Four hubs on the camshaft of a hand-charged circuit breaker need a key each, which makes 40,000 a year.

The shaft is 12 mm thick. Its keyways are 4 mm wide, 2.5 mm deep and 10.1 mm long, with fully rounded ends. The hubs' keyways are also 4 mm wide, and their roof is 7.8 mm from the shaft's axis. Three hubs are 6.35 mm wide and one is 8 mm; each is centred over its keyway. Other parts turn or stand close beside the hubs, so nothing may project from them.

The worst load comes through the ratchet wheel: a rough pull of 200 N on a lever 77 mm long, or 15.4 N·m. The key must not wander along its keyway. It is fitted by hand during assembly and lives in grease.

I saw it from bright 4 × 4 mm key steel, C45, in lengths of 6 mm. The stock already has the right section, with edges rounded by 0.2 mm, so no further shaping is needed.

The ends stay square. The keyway's straight part is 10.1 − 4 = 6.1 mm long, and a square end can't enter the rounded part, so the key has only 0.1 mm to wander. It also bears over its whole length; with round ends a 6 mm key would keep just 2 mm of straight flank. In the narrowest hub it ends about 0.2 mm inside each face.

At 15.4 N·m the force at the shaft's surface is 15.4 / 0.006 = 2,570 N. Its flank in the hub sees 2,570 / (1.6 × 6) = 268 MPa, which C45 bears. The top stands 7.5 mm from the axis, 0.3 mm under the hub's roof, so the key never wedges the hub off centre.

CAD program (build123d, mm):

```python
"""Key. Square-ended, and no longer than its hub is wide. The origin is in the middle of its underside, 3.5 mm from the shaft's axis."""

from build123d import *

def about(middle, width):
    return middle - width / 2, middle + width / 2


GAP = 0.2  # radius of the stock's long edges
KEY = 4
KEY_L = 6


def across(x, origin=(0, 0)):
    """The (y, z) plane at x, for a piece whose own origin is the given point."""
    return Plane((x, -origin[0], -origin[1]), x_dir=(0, 1, 0), z_dir=(1, 0, 0))


def profile(face, xs, origin=(0, 0), mode=Mode.ADD):
    """Extrudes a (y, z) face between two values of x."""
    extrude(across(min(xs), origin) * face, abs(xs[1] - xs[0]), dir=(1, 0, 0), mode=mode)


def panes(us, vs, r=0, each=(0,)):
    """A rectangle with corners of radius r, repeated at each u."""
    with BuildSketch(mode=Mode.PRIVATE) as sketch:
        with Locations(*[(u + sum(us) / 2, sum(vs) / 2) for u in each]):
            Rectangle(abs(us[1] - us[0]), abs(vs[1] - vs[0]))
        if r:
            fillet(sketch.vertices(), r)
    return sketch.sketch


with BuildPart() as key:
    profile(panes(about(0, KEY), (0, KEY), GAP), about(0, KEY_L))

result = key.part
```
